A robot's cables pass through a steel bearing carrier at the shoulder, beneath the tail of a motor. They need protection from the steel edges.
- Carrier: 111 mm bore, 28 mm long overall. Its inner face has a recess 126.8 mm across and 2 mm deep.
- That face is bolted against a casting with a 118 mm opening on the same axis.
- The motor's flat underside lies 40 mm below the axis. The cables beneath it form a bundle 8.5 mm high.
- The arm swings 230° in all, and the cables slide and bend at the outer end of the bore.
- Grease is present; cable sleeves are braided.
- The protection must not creep out. 300 a year.

Between the motor's flat and the bare bore there is 55.5 − 40 = 15.5 mm, and the cables take 8.5. A liner with a wall of about 3 mm leaves 12.5 mm, so they still lie free.

Acetal slides well against braid and doesn't mind grease. The liner is 111.1 mm outside, a light press in the 111 mm bore. I don't trust that press alone, as plastic relaxes. A collar, 126 mm across and 2 mm thick, fills the carrier's recess and is trapped by the casting, which overlaps it by 4 mm all round.

The liner is 30 mm long, so it stands 2 mm past the carrier's outer end and covers that edge too. Its mouth there has a 2 mm chamfer, since the cables turn away over it; the inner end has 1 mm.

Turned from tube, it needs no mould, which 300 a year would hardly repay.

CAD program (OpenSCAD, mm):

```openscad
// J2 grommet.

$fn = 360;

J2_TRUNNION_BORE = 111;

// The point at a distance from one corner towards another.
function towards(from, to, distance) = from + distance * (to - from) / norm(to - from);

function point(corner) = [corner[0], corner[1]];

// A turned outline (r, z, chamfer) as plain points.
function broken(profile) = [
    for (i = [0 : len(profile) - 1])
        let (
            n = len(profile),
            corner = profile[i],
            here = point(corner),
            before = point(profile[(i + n - 1) % n]),
            after = point(profile[(i + 1) % n])
        )
        each len(corner) > 2
            ? [towards(here, before, corner[2]), towards(here, after, corner[2])]
            : [here]
];

// Revolves an outline (r, z, chamfer) about z.
module turn(profile) {
    rotate_extrude()
        polygon(broken(profile));
}

J2_GROMMET = [J2_TRUNNION_BORE + 0.1, 105, 30]; // outside, bore, length
GROMMET_COLLAR = [126, 2];                      // diameter, thickness
GROMMET_MOUTH = 2;

function sleeve_outline(sleeve, collar, mouth = 0.4) =
    let (outside = sleeve[0], bore = sleeve[1], length = sleeve[2])
    [
        [bore / 2, 0, 1],
        [collar[0] / 2, 0],
        [collar[0] / 2, collar[1]],
        [outside / 2, collar[1]],
        [outside / 2, length, 0.3],
        [bore / 2, length, mouth]
    ];

GROMMET_OUTLINE = sleeve_outline(J2_GROMMET, GROMMET_COLLAR, GROMMET_MOUTH);

module grommet() {
    turn(GROMMET_OUTLINE);
}

grommet();
```
